Two cranks in a sewing machine each push a hardened roller along a slot, and this pin holds the roller on its crank: 2,000 a year. The cranks are 4.2 and 4.4 mm thick with a 3.00 mm reamed hole, and nothing may stand out behind them; the roller is 6 mm across and 2.6 mm wide with a 3.5 mm bore. In front, the pin moves inside a slot 6.08 mm wide and must end within 3.7 mm of the crank's face, while the roller presses on it with up to 30 N, 400 times a minute.

With only 3.7 mm in front of the crank there is no room for a clip or nut, so the pin has its own thin head and is pressed in after the roller is put on. The shank is 3.03 mm across for a press fit and 4 mm long, so it stays inside the thinner crank.

The journal is 3.46 mm across, 0.04 mm under the roller's bore, and 2.8 mm long, which leaves 0.2 mm of end float. Its step against the crank sets that float during pressing. The head is 5 mm across and 0.7 mm thick: wider than the bore, narrower than the slot, and 3.5 mm from the crank in all.

Bending at the crank's face is 30 x 1.4 / (0.098 x 3.03³) = 15 N/mm². Free-cutting steel will do, turned complete from bar.

CAD program (CadQuery, mm):

```python
"""Crank pin."""

import cadquery as cq

PLAY = 0.04
TIGHT = 0.03
FLOAT = 0.1
ROLLER_BORE = 3.5
ROLLER_WIDTH = 2.6
PIN_SEAT = 3

length = ROLLER_WIDTH + 2 * FLOAT
pin = (
    cq.Workplane("XY", origin=(0, 0, -4))
    .circle((PIN_SEAT + TIGHT) / 2)
    .extrude(4)
    .faces("<Z")
    .chamfer(0.2)
    .faces(">Z")
    .workplane()
    .circle((ROLLER_BORE - PLAY) / 2)
    .extrude(length)
    .faces(">Z")
    .workplane()
    .circle(5 / 2)
    .extrude(0.7)
)

result = pin
```
